This cover closes a toy quadcopter from above and clamps its four drives. Datum: body centre in the seam plane, z up, nose to −y; arms at 45°, u along, v across. Sizes in mm.

- Lower shell: screws 1.7 x 7 come up at (±32.5, 0), (0, 32.5) and u 68, heads at z −3, sockets for 3.4 bosses with floors at z −2; also at u 112, v ±7.6, heads at z −4.4.
- Drive carrier: top face z −1, to be clamped; 6.3 shaft tube to z 12 at u 122.5; round the motor a 10.4 sleeve, joined to the tube by a 1.1 web, both to z 9; the lower shell's 1.6 locating peg passes through its tail to z 1 at u 100.5.
- Motor: 8.5 across, top z 15.2, u 111.2; needs air, must not creep up.
- Light board: top z −2.6, at u 80 to 90.
- Battery connector: hold down at (10.9, −21.6), top z −1.4, rising 12° rearward.
- Aerial at z 13 over the centre.
- Guards: three 2 mm holes per rotor, radius 7.6, at 0° and ±118°.
- 1 m fall, 107 g. Yearly: 60,000.

PP at 0.8 mm bends in a crash where a stiffer plastic would crack, and 60,000 a year pays for a mould. It is fed at the dome's crown, so that the four arms fill alike.

- A dome 20.5 mm high clears the aerial.
- Each motor stands under a hood 12.8 mm across, open toward the rotor. About 1 mm of air remains round the can's upper end. Two ribs end 0.3 mm above the motor and keep it from creeping out of mesh.
- A collar of 6.8 mm bore surrounds the shaft tube with about 0.3 mm to spare.
- The screw bosses beside the motor and the three guard sockets end at z −1, so closing the shell clamps the carrier.
- Slim fingers stop 0.15 mm above the light board.
- Two crossed ribs, cut to the 12° slope, keep the battery connector down.

CAD program (build123d, mm):

```python
"""Upper shell."""

from functools import cache
from math import cos, hypot, radians, sin, tan
from build123d import *

REACH = 245 / 2
WALL = 0.8
DRAFT, SHUT_DRAFT = 1, 3  # of walls, and of faces on which the mould shuts
SLIDE_DRAFT = 0.55
SAUCER_R, SAUCER_EDGE, SAUCER_SLOPE, SAUCER_ROUND = 39.5, 2.7, 24, 4
DOME_R, DOME_TOP = 36, 20.5
ARM_ROWS = [
    (20, 12.2, 12.0, 0.58, 9.0, 0.60),
    (38, 11.3, 10.8, 0.58, 8.8, 0.60),
    (55, 10.0, 9.7, 0.58, 8.2, 0.60),
    (70, 8.7, 8.8, 0.58, 7.2, 0.60),
    (83, 8.0, 8.3, 0.58, 6.7, 0.60),
    (94, 7.7, 8.1, 0.58, 6.7, 0.60),
    (101, 7.9, 8.0, 0.57, 6.7, 0.62),
    (107, 8.9, 7.1, 0.58, 7.0, 0.70),
    (112, 10.3, 5.4, 0.68, 7.2, 0.75),
    (117, 11.6, 4.6, 0.78, 7.2, 0.75),
    (120, 12.1, 4.5, 0.80, 7.2, 0.75),
    (REACH, 12.2, 4.5, 0.80, 7.2, 0.75),
]
CAP_D, CAP_TOP, CAP_ROUND, CAP_OPEN, CAP_LEAN = 12.8, 17, 1.4, 1.8, 3
COLLAR_D, COLLAR_BORE, COLLAR_TOP, WEB_SLOT = 8.8, 6.8, 12.8, 2.6
SOCKET_D, SOCKET_R, SOCKET_ANGLES, SOCKET_TOP = 2, 7.6, (0, 118, -118), 4.7  # for the guards
KEEPER_U, KEEPER_V, KEEPER_GAP = (-2, 0.5), 2, 0.3  # two ribs in each hood keep its motor in mesh
GILL_W, GILL_COUNT = 1.1, 4
UPPER_GILL, UPPER_GILL_PITCH = ((47.2, 6.6), (45.8, 8.7)), 3.6
DIMPLE_U, DIMPLE_D, PIP_D = 62, 2.4, 1.6
ROOT_BLEND, POD_BLEND = 1.5, 0.8  # where the arms meet the body, and at the foot of each hood and collar
LONG_SCREW_L = 7
PILOT_D = 1.4
BOSS_D = 3.4
BOSS_Z = -2
WELL_FLOOR = 1
ARM_SCREW_U, POD_SCREW_U, POD_SCREW_V, POD_SEAT = 68, 112, 7.6, -4.4  # one in each arm, and two through both shells and the carrier beside each motor
RIM_SCREWS = [(32.5, 0), (0, 32.5), (-32.5, 0)]
MODULE = 0.3
PINION_TEETH = 11
GEAR_TEETH = 64
CENTRES = MODULE * (PINION_TEETH + GEAR_TEETH) / 2 + 0.05
MOTOR_U = REACH - CENTRES
MOTOR_L = 20
MOTOR_Z = -4.8
PLATE_T = 1
TAIL_U = 100.5
TAIL_PEG_D = 1.6
PLATE_TOP = BOSS_Z + PLATE_T
ROTORS = [("front right", 225, 1, 110), ("front left", 315, -1, 114), ("rear left", 45, 1, 109), ("rear right", 135, -1, 116)]
LENS_SEAT = -4.4
LENS_WALL = 1
LENS_RIBS = (80, 90)
STRIP_T = 0.8
STRIP_Z = LENS_SEAT + LENS_WALL
PLUG_T = 3.8
DOCK_X, DOCK_MOUTH, DOCK_TILT, DOCK_POST_Y = 10.9, (-34.2, -8), 12, -21.6  # the battery connector's x, its mouth's y and z, its tilt, and the y of the ribs over it
BASE = (Align.CENTER, Align.CENTER, Align.MIN)
ARM_PLACES = [Rot(0, 0, angle) for _, angle, _, _ in ROTORS]


def slope(angle):
    return tan(radians(angle))


def post(d, z0, z1, draft=SLIDE_DRAFT):
    """A round post or hole, d across at z0, that narrows toward z1."""
    with BuildPart() as shape:
        with Locations(Plane((0, 0, z0), x_dir=(1, 0, 0), z_dir=(0, 0, z1 - z0))):
            if draft:
                Cone(d / 2, d / 2 - abs(z1 - z0) * slope(draft), abs(z1 - z0), align=BASE)
            else:
                Cylinder(d / 2, abs(z1 - z0), align=BASE)
    return shape.part


def block(xs, ys, z0, z1, draft=0):
    """A rib, pad or window that spans xs and ys at z0 and narrows toward z1."""
    with BuildPart() as shape:
        with BuildSketch(Plane.XY.offset(z0)):
            with Locations((sum(xs) / 2, sum(ys) / 2)):
                Rectangle(abs(xs[1] - xs[0]), abs(ys[1] - ys[0]))
        extrude(amount=abs(z1 - z0), dir=(0, 0, 1 if z1 > z0 else -1), taper=draft)
    return shape.part


def about(middle, size):
    return middle - size / 2, middle + size / 2


def quarter_oval(half, foot, crown, full):
    """Control points of a quarter oval that leaves the parting line with draft."""
    rise = (crown - foot) * full
    return [(half, foot), (half - abs(rise) * slope(1.5), foot + rise), (half * full, crown), (0, crown)]


def half_oval(half, foot, crown, full):
    points = quarter_oval(half, foot, crown, full)
    with BuildSketch() as section:
        with BuildLine():
            Bezier(*points)
            Bezier(*[(-x, y) for x, y in reversed(points)])
            Line((-half, foot), (half, foot))
        make_face()
    return section.sketch


def even(rows, count):
    """Rows at even steps on curves that pass through the given ones and never overshoot, so that a loft runs smoothly."""
    steps = [hypot(b[0] - a[0], max(abs(q - p) for p, q in zip(a[1:], b[1:]))) for a, b in zip(rows, rows[1:])]
    rates = [[(q - p) / h for p, q in zip(a, b)] for a, b, h in zip(rows, rows[1:], steps)]
    slopes = [rates[0], *([2 * p * q / (p + q) if p * q > 0 else 0 for p, q in zip(a, b)] for a, b in zip(rates, rates[1:])), rates[-1]]
    out = [rows[0]]
    for i in range(1, count - 1):
        s, k = i * sum(steps) / (count - 1), 0
        while s > steps[k]:
            s, k = s - steps[k], k + 1
        t, h = s / steps[k], steps[k]
        out.append(tuple((1 + 2 * t) * (1 - t) ** 2 * a + t * (1 - t) ** 2 * h * p + t * t * (3 - 2 * t) * b + t * t * (t - 1) * h * q
                         for a, b, p, q in zip(rows[k], rows[k + 1], slopes[k], slopes[k + 1])))
    return [*out, rows[-1]]


def inward(rows, k, column, inset):
    """How far a size shrinks at row k for a wall of that thickness."""
    a, b = rows[max(k - 1, 0)], rows[min(k + 1, len(rows) - 1)]
    return inset * hypot(1, (b[column] - a[column]) / (b[0] - a[0]))


@cache
def arm_body(side, inset=0):
    """Arm and pod above (1) or below (-1) the seam; with an inset, the room inside."""
    column, foot = (2 if side > 0 else 4), (-0.2 * side if inset else 0)
    rows = even(ARM_ROWS, 24)
    ovals = [(row[1] - inward(rows, k, 1, inset), foot, side * (row[column] - inward(rows, k, column, inset)), row[column + 1]) for k, row in enumerate(rows)]
    with BuildPart() as arm:
        loft([Plane.YZ.offset(row[0]) * half_oval(*oval) for row, oval in zip(rows, ovals)])
        with BuildSketch(Plane.YZ.offset(REACH)):
            with BuildLine():
                rim = Bezier(*quarter_oval(*ovals[-1]))
                Polyline(rim @ 1, (0, foot), rim @ 0)
            make_face()
        revolve(axis=Axis((REACH, 0, 0), (0, 0, -1)), revolution_arc=180)
    return arm.part


@cache
def saucer(inset=0):
    """The upper body: a saucer with a dome."""
    r, foot = SAUCER_R - inset, (BOSS_Z if inset else 0)
    edge = SAUCER_EDGE - inset / cos(radians(SAUCER_SLOPE)) + inset * slope(SAUCER_SLOPE)
    crown = edge + r / 2 * slope(SAUCER_SLOPE)
    with BuildPart() as body:
        with BuildSketch(Plane.XZ) as profile:
            Polygon((0, foot), (r - foot * slope(DRAFT), foot), (r - edge * slope(DRAFT), edge), (r / 2, crown), (0, crown), align=None)
            fillet(profile.vertices().sort_by_distance((r, edge, 0))[0], SAUCER_ROUND - inset)
            with Locations((0, DOME_TOP - DOME_R)):
                Circle(DOME_R - inset)
            with Locations((0, foot)):
                Rectangle(2 * SAUCER_R, 2 * DOME_TOP, align=Align.MIN, mode=Mode.INTERSECT)
        revolve(axis=Axis.Z)
    return body.part


def motor_cap(inset=0):
    """The hood over a motor, open toward the rotor."""
    with BuildPart() as cap:
        with Locations((MOTOR_U, 0)):
            add(post(CAP_D - 2 * inset, 2.5 - inset, CAP_TOP - inset, 1.5 * DRAFT))
        fillet(cap.edges().sort_by(Axis.Z)[-1], CAP_ROUND - inset)
        split(bisect_by=Plane((MOTOR_U + CAP_OPEN, 0, 4), z_dir=(-1, 0, -slope(CAP_LEAN))))
    return cap.part


def gills(first, pitch, side):
    with BuildPart() as slots:
        with BuildSketch():
            with Locations(*[(k * pitch, 0) for k in range(GILL_COUNT)]):
                for flank in (1, -1):
                    (u0, v0), (u1, v1) = first
                    with Locations(((u0 + u1) / 2, flank * (v0 + v1) / 2)):
                        SlotCenterToCenter(hypot(u1 - u0, v1 - v0), GILL_W, rotation=Vector(1, 0).get_signed_angle(Vector(u0 - u1, flank * (v1 - v0))))
        extrude(amount=side * CAP_TOP)
    return slots.part


def ridge(u):
    """Height of the upper arm's crown at u."""
    a, b = next((a, b) for a, b in zip(ARM_ROWS, ARM_ROWS[1:]) if u <= b[0])
    return a[2] + (b[2] - a[2]) * (u - a[0]) / (b[0] - a[0])


SOCKETS = [(REACH + SOCKET_R * cos(radians(a)), SOCKET_R * sin(radians(a))) for a in SOCKET_ANGLES]
POD_SCREWS = [(POD_SCREW_U, s * POD_SCREW_V) for s in (1, -1)]
SCREW_SEAT, PILOT_L = BOSS_Z - WELL_FLOOR, LONG_SCREW_L + 0.55


def dock_plane(lift=0):
    """The underside of the battery's socket; the origin lies at its mouth."""
    return Plane((DOCK_X, *DOCK_MOUTH), x_dir=(1, 0, 0), z_dir=(0, -slope(DOCK_TILT), 1)).offset(lift)


def arm_root():
    """The stretch of an arm that is hollowed together with the body."""
    return block((0, SAUCER_R + 2), about(0, REACH), -CAP_TOP, CAP_TOP)


def pod_bosses():
    """Two bosses that lean on the pod's wall and clamp the carrier's lugs."""
    with BuildPart() as bosses:
        for u, v in POD_SCREWS:
            add(Pos(u, v) * post(BOSS_D + 0.1, ridge(u), PLATE_TOP))
            add(block(about(u, BOSS_D - 0.1), (v, 1.5 * v), ridge(u), 0.3, SLIDE_DRAFT))
        add(block(about(POD_SCREW_U, 3 * BOSS_D), about(0, 30), 0.2, CAP_TOP) - arm_body(1, WALL / 2), mode=Mode.SUBTRACT)
    return bosses.part


def upper_arm():
    """One arm of the upper shell, still solid at its root."""
    with BuildPart() as arm:
        add(arm_body(1))
        add(motor_cap())
        fillet(arm.edges(Select.NEW).sort_by(SortBy.LENGTH)[-1], POD_BLEND)
        with Locations((REACH, 0)):
            add(post(COLLAR_D, 2.5, COLLAR_TOP))
        fillet(arm.edges(Select.NEW), POD_BLEND)
        with Locations((MOTOR_U - 2.8, 0)):
            add(post(PIP_D, CAP_TOP - WALL / 2, CAP_TOP + 0.3))
        add(arm_body(1, WALL) - arm_root(), mode=Mode.SUBTRACT)
        add(motor_cap(WALL), mode=Mode.SUBTRACT)
        with Locations((MOTOR_U, 0)):
            add(post(CAP_D - 2 * WALL, 2.5 - WALL, 7, 1.5 * DRAFT), mode=Mode.SUBTRACT)
        with Locations((REACH, 0)):
            add(post(COLLAR_BORE, 2, COLLAR_TOP + 1), mode=Mode.SUBTRACT)
        add(block((MOTOR_U + 3, REACH), about(0, WEB_SLOT), 2, COLLAR_TOP + 1, SHUT_DRAFT), mode=Mode.SUBTRACT)
        with Locations((MOTOR_U, KEEPER_V), (MOTOR_U, -KEEPER_V)):
            add(block(KEEPER_U, about(0, WALL), CAP_TOP - WALL / 2, MOTOR_Z + MOTOR_L + KEEPER_GAP, DRAFT))
        # the guard sockets also clamp the carrier to its ledge
        with Locations(*SOCKETS):
            add(post(SOCKET_D + 2 * WALL, SOCKET_TOP, PLATE_TOP))
            add(post(SOCKET_D, SOCKET_TOP, 0), mode=Mode.SUBTRACT)
        for u, end, bore in ((ARM_SCREW_U, BOSS_Z, PILOT_D), (TAIL_U, PLATE_TOP, TAIL_PEG_D + 0.25)):
            with Locations((u, 0)):
                add(post(BOSS_D, ridge(u) - WALL / 2, end))
                add(post(bore, end, ridge(u) - WALL - 0.3), mode=Mode.SUBTRACT)
        add(pod_bosses())
        with Locations(*POD_SCREWS):
            add(post(PILOT_D, PLATE_TOP, POD_SEAT + PILOT_L), mode=Mode.SUBTRACT)
        for u in LENS_RIBS:  # fingers that hold the light strip down
            add(block(about(u, 1.2), about(0, 3.8), ridge(u) - WALL / 2, STRIP_Z + STRIP_T + 0.15, SLIDE_DRAFT))
        add(gills(UPPER_GILL, UPPER_GILL_PITCH, 1), mode=Mode.SUBTRACT)
        with Locations((DIMPLE_U, 0)):
            add(post(DIMPLE_D, CAP_TOP, ridge(DIMPLE_U) - 0.25, 0), mode=Mode.SUBTRACT)
    return arm.part


with BuildPart() as shell:
    add(saucer())
    with Locations(*ARM_PLACES):
        add(upper_arm())
    fillet([edge for edge in shell.edges(Select.NEW) if edge.center().Z > 0.1], ROOT_BLEND)
    add(saucer(WALL), mode=Mode.SUBTRACT)
    with Locations(*ARM_PLACES):
        add(arm_body(1, WALL) & arm_root(), mode=Mode.SUBTRACT)
    add([saucer(WALL / 2) & Pos(x, y) * post(BOSS_D, 8, BOSS_Z) for x, y in RIM_SCREWS])
    with Locations(*RIM_SCREWS):
        add(post(PILOT_D, BOSS_Z, SCREW_SEAT + PILOT_L), mode=Mode.SUBTRACT)
    with BuildPart():  # two crossed ribs keep the battery's socket in its seat
        with Locations(*[Pos(DOCK_X, DOCK_POST_Y) * Rot(0, 0, turn) for turn in (0, 90)]):
            add(block(about(0, BOSS_D), about(0, WALL + 0.3), DOME_TOP - 6, BOSS_Z - 1, SLIDE_DRAFT))
        add(saucer(WALL / 2), mode=Mode.INTERSECT)
        split(bisect_by=dock_plane(PLUG_T + 0.1))

result = shell.part
```
